A user sets the height of a heated lid plate with one finger, on a horizontal wheel at the top of the lid. Please design that wheel. Heights are from the top of the lid's bearing boss, on the wheel's axis.

- Screw: a knurled 6.06 mm steel end stands from 0.4 to 11.9 mm. The wheel must turn it and also keep it from dropping through the boss, whose bore is 8.1 mm. An end play of 0.4 mm is wanted.
- Lid cover: up to 6 mm high in front of the axis.
- Lever cover: closed over the wheel, ceiling at 19 mm. The wall behind its window, 2.5 mm thick, has an opening 40 mm wide for the wheel. Its window starts 10.4 mm in front of the axis, and the finger reaches the wheel only there.

Full travel is 8.8 turns. The worst torque is about 0.2 N·m, with the plate's springs fully pressed. Fingers may be gloved, and the wheel is wiped with 70% ethanol. 1,500 pieces are needed each year.

Reach and torque set the diameter. At 41 mm the wheel shows a strip 20.5 - 10.4 = 10 mm deep in the lever's window and clears the opening in the wall by more than 1 mm at each side. The finger needs 200/20.5 = 10 N at the worst torque. Twenty notches, 1.4 mm deep at the lower edge, give it grip.

The wheel is injection moulded in PC-ABS V0 as a hollow cap: a 2.5 mm top, a rim 7.5 mm high and a central hub. The notches widen upward and the inside is open below, so a plain two-part mould releases it.

The hub reaches down to 0.4 mm above the boss, which sets the end play. Its foot is 10.8 mm wide, more than the 8.1 mm bore, so the screw cannot drop out.

A hub moulded solid, 11 mm thick, would sink and hold voids, so a core pin in the mould's lower half forms a hole that tapers from 5.8 to 5.6 mm. After moulding it is drilled out to 6 mm, 12 mm deep, for the press fit. The screw fills 11.5 mm of it; the torque shears that surface with 2 x 200/(π x 6² x 11.5) = 0.3 MPa.

The part in CadQuery (millimetres):

```python
"""Thumbwheel. z = 0 is the rim's lower edge, 9 mm above the top of the boss; WHEEL_Z and HUB_Z are heights above the bench."""

import math

import cadquery as cq

THIN = 2.5
WHEEL_D, WHEEL_Z, WHEEL_H, HUB_Z, NOTCHES = 41, 181, 7.5, 172, 20
END_PLAY = 0.4  # of the lead screw
WHEEL_HUB, WHEEL_BORE = HUB_Z + END_PLAY - WHEEL_Z, (6, 12)


r, hub = WHEEL_D / 2, WHEEL_HUB
wheel = (
    cq.Workplane("XZ")
    .polyline([
        (0, WHEEL_H),
        (r - 0.4, WHEEL_H),
        (r, 0),
        (r - 3.6, 0),
        (r - 4, WHEEL_H - THIN),
        (5.6, WHEEL_H - THIN),
        (5.4, hub),
        (WHEEL_BORE[0] / 2, hub),
        (WHEEL_BORE[0] / 2, hub + WHEEL_BORE[1]),
        (0, hub + WHEEL_BORE[1]),
    ])
    .close()
    .revolve(360, (0, 0, 0), (0, 1, 0))
    .faces(">Z")
    .edges()
    .fillet(3.5)
)

# The notches widen upwards by 4 degrees
notch = cq.Solid.makeCone(3.4 / 2, 3.4 / 2 + WHEEL_H * math.tan(math.radians(4)), WHEEL_H)
notches = (
    cq.Workplane("XY")
    .polarArray(r + 0.3, 180 / NOTCHES, 360, NOTCHES)
    .eachpoint(lambda loc: notch.moved(loc))
)

result = wheel.cut(notches)
```
